Needed: 300 hubs a year, on which a prosthetic hand turns at its wrist.

Datum: the hub's front face, on the hand's chassis; x runs back along the axis.

- Chassis: four M3 countersunk screws from behind, at (across, up) = (±15, 7) and (±15.5, -5).
- A locking collar turns freely behind the mounting face. Its lip lies between x 3.4 and 6.5, with a 28.5 mm bore. Ahead of the lip, from x 0.4, a recess of 45.6 mm bore surrounds the hub.
- Ball bearing 20 x 32 x 7, x 6.5 to 13.5, kept by a 20 x 1.2 mm shaft circlip. It stays on the hub when the hand comes off.
- Bronze bush, 18 mm bore, x 20.7 to 24.7. The hub enters it blind at every coupling.
- Nine sprung balls, 2.5 mm in diameter, press inward at x 17.6 and must hold the hand every 15 degrees against 1.5 N m.
- Electrical socket along the axis: 12.9 mm in diameter, front flange 16 x 1.5 mm.
- Loads: 441 N pull; 59 N sideways, 165 mm ahead of the datum.

Bearing seat, journal and bore must run true to each other, so they are turned in one chucking, from 7075 aluminium. Flutes and screw holes are milled afterwards. Steel balls click over it and the journal slides in bronze, so it is hard anodised. Half of a 0.05 mm coat grows outward, which adds 0.05 mm to a diameter, so seat and journal are turned that much smaller than drawn; the sizes given here are those after anodising.

The side load makes 59 N x 175 mm = 10.3 N m at the bearing. The thinnest section there, 19 mm outside and 13 mm inside at the circlip groove, sees at most 20 MPa. The journal carries about 820 N.

The plate is 45 mm wide and 3 mm thick, which sinks the M3 heads flush and leaves the collar room to turn. The bearing seat is 20.01 mm, a light press, so the bearing stays on the hub.

There are 24 flutes, 0.55 mm deep. They start 1.4 mm behind the circlip groove, so a full land takes the 441 N. A 0.5 mm chamfer on the end of the 17.95 mm journal guides the hub into its bush. The cone between journal and seat then lifts the sprung balls into the flutes.

CAD program (OpenSCAD, mm):

```openscad
// Wrist hub. The origin is on the front face and X points forward, so the brief's x is negative here.

$fn = 192;

RUNNING_PLAY = 0.05;
WRIST_SCREWS = [[-15, 7], [15, 7], [-15.5, -5], [15.5, -5]];
PLATE_D = 45;
PLATE_THICK = 3;
NECK_D = 23.5;
NECK_FILLET = 0.2;
WRIST_BEARING = [20, 32, 7];  // 6804
WRIST_BEARING_AT = -6.5;
CLIP_GROOVE = 19;  // DIN 471
CLIP_THICK = 1.2;
HUB_SEAT = WRIST_BEARING[0] + 0.01;
JOURNAL_D = 18;
JOURNAL_CONE = [-19, -20.4];
HUB_END = -24.5;
COAX_D = 13;
COAX_FLANGE_D = 16;
COAX_FLANGE = 1.5;
FLUTES = 24;
FLUTES_FROM = -16.2;
BALL_D = 2.5;
BALL_DIP = 0.55;

SINK_D = 6.8;
SINK_HOLE = 3.2;
WRIST_BEARING_BACK = WRIST_BEARING_AT - WRIST_BEARING[2];
FLUTE_R = (WRIST_BEARING[0] + BALL_D) / 2 - BALL_DIP;

groove = WRIST_BEARING_BACK - CLIP_THICK - 0.1;
journal = JOURNAL_D - RUNNING_PLAY;

// A body of revolution about X from corners [x, diameter].
module turned(profile) {
    rotate([0, 90, 0])
        rotate_extrude()
            polygon([for (p = profile) [p[1] / 2, p[0]]]);
}

module countersunk_hole(sunk = 0.01) {
    turned([
        [-sunk, 0], [-sunk, SINK_D], [0, SINK_D],
        [(SINK_D - SINK_HOLE) / 2, SINK_HOLE], [6, SINK_HOLE], [6, 0]
    ]);
}

module body() {
    turned([
        [-COAX_FLANGE - 0.1, COAX_D],
        [-COAX_FLANGE - 0.1, COAX_FLANGE_D + 0.5],
        [0, COAX_FLANGE_D + 0.5],
        [0, PLATE_D],
        [-PLATE_THICK, PLATE_D],
        // fillet between the plate and the neck
        for (a = [0 : -7.5 : -90])
            [-PLATE_THICK - NECK_FILLET * (1 - cos(a)), NECK_D + 2 * NECK_FILLET * (1 + sin(a))],
        [WRIST_BEARING_AT, NECK_D],
        [WRIST_BEARING_AT, HUB_SEAT],
        [WRIST_BEARING_BACK, HUB_SEAT],
        [WRIST_BEARING_BACK, CLIP_GROOVE],
        [groove, CLIP_GROOVE],
        [groove, HUB_SEAT],
        [JOURNAL_CONE[0], HUB_SEAT],
        [JOURNAL_CONE[1], journal],
        [HUB_END + 0.5, journal],
        [HUB_END, journal - 1],
        [HUB_END, COAX_D]
    ]);
}

difference() {
    body();

    for (p = WRIST_SCREWS)
        translate([-PLATE_THICK, p[0], p[1]])
            countersunk_hole();

    // the ratchet
    for (k = [0 : FLUTES - 1])
        rotate([360 * k / FLUTES, 0, 0])
            translate([HUB_END, FLUTE_R, 0])
                rotate([0, 90, 0])
                    cylinder(d = BALL_D, h = FLUTES_FROM - HUB_END, $fn = 96);
}
```
